Each of a gripper's three jaws, set 120° apart, carries a finger and slides 6 mm inward in a greased guide, in dusty halls; 3,000 are needed a year. With heights from the guide's floor and distances from the gripper's axis, jaw open, the guide is 18 mm wide up to 5 mm, then 12 mm wide up to the head's top at 11 mm, and ends at 38 mm; a lever's round tip, 3.9 mm across and 5.8 mm wide, drives the jaw at 17 mm, 4.1 to 4.7 mm up, but lies only 3.6 mm high while the jaw is slid in. A fixed 0.8 mm plate at 10 mm height reaches 11.5 mm out, a 16 mm rod head on the axis stands 5 mm up and sinks as the jaws close, and the finger, which brings 14 N m, has two M4 screws with 6 mm bushes, 13 mm apart.

Tipping load and wear decide this piece. It is milled from 420 stainless bar, hardened, and ground on its guide faces, with sawn reliefs beside the neck for the wheel.

At 31.3 mm long, it keeps about 27 mm in the guide when open. The 14 N m then becomes 14,000 / 18 = 778 N on the shoulders, about 31 MPa at the peak. The 11.94 mm neck guides it sideways; the 17.7 mm foot stays clear.

- **Socket:** 4 mm long and 7 mm deep, giving the lever's tip 0.1 mm of play.
- **Way in:** a 7 mm wide channel, 3.7 mm deep, passes over the lowered lever.
- **Slit:** 1.2 mm high and 8.2 mm deep, so the jaw slides over the fixed plate and holds it down.
- **Inner end:** mitred feet clear each other when shut, and a scallop clears the rod's head.
- **Top:** 12 mm up, so fingers pass 1 mm above the head.

The part in FreeCAD (millimetres):

```python
"""Jaw. The origin is on the guide's floor, under the jaw's inner end, 10 mm from the gripper's axis when open; x runs outward."""

import FreeCAD as App
import Part
from FreeCAD import Vector
from math import cos, radians, sin, tan

STROKE = 6
PIVOT_R = 13.8
PLAY = 0.06  # running fit in the aluminium guide, before the guide is anodised
LEAD_IN = 0.3
DRILL_POINT = 140
PITCH = {3: 0.5, 4: 0.7, 5: 0.8, 6: 1}
HEAD_H = 20
NECK_W = 12
FOOT_W = 18
FOOT_H = 5
GUIDE_Z = 9
RECESS_DEPTH = 1
HEAD_GUIDE_D = 16
CHAMBER_D = HEAD_GUIDE_D + 2 * LEAD_IN
TIP_SEAT = 4  # length of the socket for the lever's tip
ROOT_R = 0.5
JAW_L, JAW_H, JAW_OPEN_R, JAW_EDGE = 31.3, 12, 9.9, 0.25
JAW_W, JAW_FOOT_W = NECK_W - PLAY, FOOT_W - 0.3
JAW_SOLE, JAW_SHOULDER = PLAY / 2, FOOT_H - PLAY / 2
MITRE = 1.8  # the feet clear each other when shut
RELIEF_W, RELIEF_LEAN, RELIEF_ROOT = 0.8, 15, (JAW_W / 2 - 0.1, JAW_SHOULDER - 0.15)
FINGER_X, FINGER_PITCH = 13.6, 13
FINGER_HOLES = ((FINGER_X, 0), (FINGER_X + FINGER_PITCH, 0))
SEAT_D, FINGER_M = 6, 4  # H8 seats for 6 mm centring bushes, and M4 finger screws
SEAT_DEPTH, FINGER_THREAD, FINGER_DRILL = 2.5, 8, 9.3
SOCKET_X = PIVOT_R + STROKE / 2 - JAW_OPEN_R - TIP_SEAT / 2
SOCKET_W, SOCKET_R, SOCKET_DEPTH = 9.2, 1.6, 7
ENTRY_W, ENTRY_DEPTH = 7, 3.7  # passes over the laid-back lever
FLARE_W, FLARE_TIP = 6.2, 0.5  # the socket's outer wall flares at 45 degrees; going in, the jaw stops with it on the lever's tip
FLARE_X = SOCKET_X + TIP_SEAT - FLARE_TIP
SCALLOP_X, SCALLOP_DEPTH = -5, 2.5  # clears the rod's head
SLIT_L, SLIT_H = 8.2, 1.2  # takes the top cover
COVER_T = 0.8
SLIT_Z = HEAD_H - RECESS_DEPTH - GUIDE_Z - (SLIT_H - COVER_T) / 2


def tap_drill(thread):
    return thread - PITCH[thread]


def point_length(d, angle=DRILL_POINT):
    return d / 2 / tan(radians(angle / 2))


def prism(points, direction):
    return Part.Face(Part.makePolygon(points + points[:1])).extrude(direction)


def mirrored(shape):
    return shape.mirror(Vector(0, 0, 0), Vector(0, 1, 0))


def hole_form(*steps):
    """A stepped hole down from z = 0: (diameter, depth) for each step, and a drill point."""
    parts, top = [], 0
    for d, depth in steps:
        parts.append(Part.makeCylinder(d / 2, depth - top, Vector(0, 0, -depth)))
        top = depth
    tip = point_length(d)
    parts.append(Part.makeCone(0, d / 2, tip, Vector(0, 0, -top - tip)))
    return parts[0].multiFuse(parts[1:]).removeSplitter()


def socket_form(length, width, depth, corner_r=SOCKET_R):
    form = Part.makeBox(length, width, depth, Vector(-length / 2, -width / 2, 0))
    form = form.makeFillet(corner_r, [e for e in form.Edges if abs(e.CenterOfMass.z - depth / 2) < 0.01])
    return form.makeFillet(ROOT_R, [e for e in form.Edges if e.CenterOfMass.z > depth - 0.01])


neck, foot, edge = JAW_W / 2, JAW_FOOT_W / 2, JAW_EDGE

# Inverted T, with a grinding relief beside the neck
half = [(foot - edge, JAW_SOLE), (foot, JAW_SOLE + edge), (foot, JAW_SHOULDER - edge),
        (foot - edge, JAW_SHOULDER), (neck, JAW_SHOULDER), (neck, JAW_H)]
outline = half + [(-y, z) for y, z in reversed(half)]
jaw = prism([Vector(0, y, z) for y, z in outline], Vector(JAW_L, 0, 0))
jaw = jaw.makeChamfer(edge, [e for e in jaw.Edges if e.CenterOfMass.z > JAW_H - 0.01])
lean, root = radians(RELIEF_LEAN), Vector(0, *RELIEF_ROOT)
across = Vector(0, RELIEF_W * cos(lean), -RELIEF_W * sin(lean))
up = Vector(0, FOOT_H * sin(lean), FOOT_H * cos(lean))
relief = prism([root, root + across, root + across + up, root + up], Vector(JAW_L, 0, 0))
jaw = jaw.cut(relief).cut(mirrored(relief))
mitre = prism([Vector(0, neck, 0), Vector(MITRE, foot, 0), Vector(0, foot, 0)], Vector(0, 0, FOOT_H))
jaw = jaw.cut(mitre).cut(mirrored(mitre))

# Broken corners on the end that stands out
for side, z, height in ((foot, 0, FOOT_H), (neck, FOOT_H, JAW_H)):
    corner = prism([Vector(JAW_L + edge, side, z), Vector(JAW_L, side + edge, z),
                    Vector(JAW_L - edge, side, z), Vector(JAW_L, side - edge, z)], Vector(0, 0, height))
    jaw = jaw.cut(corner).cut(mirrored(corner))

# Socket for the lever, its flare, the way in to it, and room for the rod's head
jaw = jaw.cut(socket_form(TIP_SEAT, SOCKET_W, SOCKET_DEPTH).translated(Vector(SOCKET_X + TIP_SEAT / 2, 0, 0)))
flare_r, flare_h = ENTRY_DEPTH + FLARE_TIP, ENTRY_DEPTH + FLARE_TIP / 2
flare_top_r = flare_r - flare_h
flare_end = Part.makeCone(flare_r, flare_top_r, flare_h, Vector(FLARE_X, FLARE_W / 2, 0), Vector(0, 0, 1), 180)
flare = prism([Vector(FLARE_X - flare_r, -FLARE_W / 2, 0), Vector(FLARE_X + flare_r, -FLARE_W / 2, 0),
               Vector(FLARE_X + flare_top_r, -FLARE_W / 2, flare_h),
               Vector(FLARE_X - flare_top_r, -FLARE_W / 2, flare_h)], Vector(0, FLARE_W, 0))
flare = flare.multiFuse([flare_end, mirrored(flare_end)]).removeSplitter()
jaw = jaw.cut(flare)
jaw = jaw.cut(socket_form(2 * (SOCKET_X + TIP_SEAT / 2), ENTRY_W, ENTRY_DEPTH))
jaw = jaw.cut(Part.makeCylinder(CHAMBER_D / 2, SCALLOP_DEPTH, Vector(SCALLOP_X, 0, 0)))

# Slit for the top cover
jaw = jaw.cut(Part.makeBox(SLIT_L, FOOT_W, SLIT_H, Vector(0, -FOOT_W / 2, SLIT_Z)))

# Finger face
finger_hole = hole_form((SEAT_D, SEAT_DEPTH), (FINGER_M, FINGER_THREAD), (tap_drill(FINGER_M), FINGER_DRILL))
for x, y in FINGER_HOLES:
    jaw = jaw.cut(finger_hole.translated(Vector(x, y, JAW_H)))

result = jaw.removeSplitter()
Part.show(result)
```
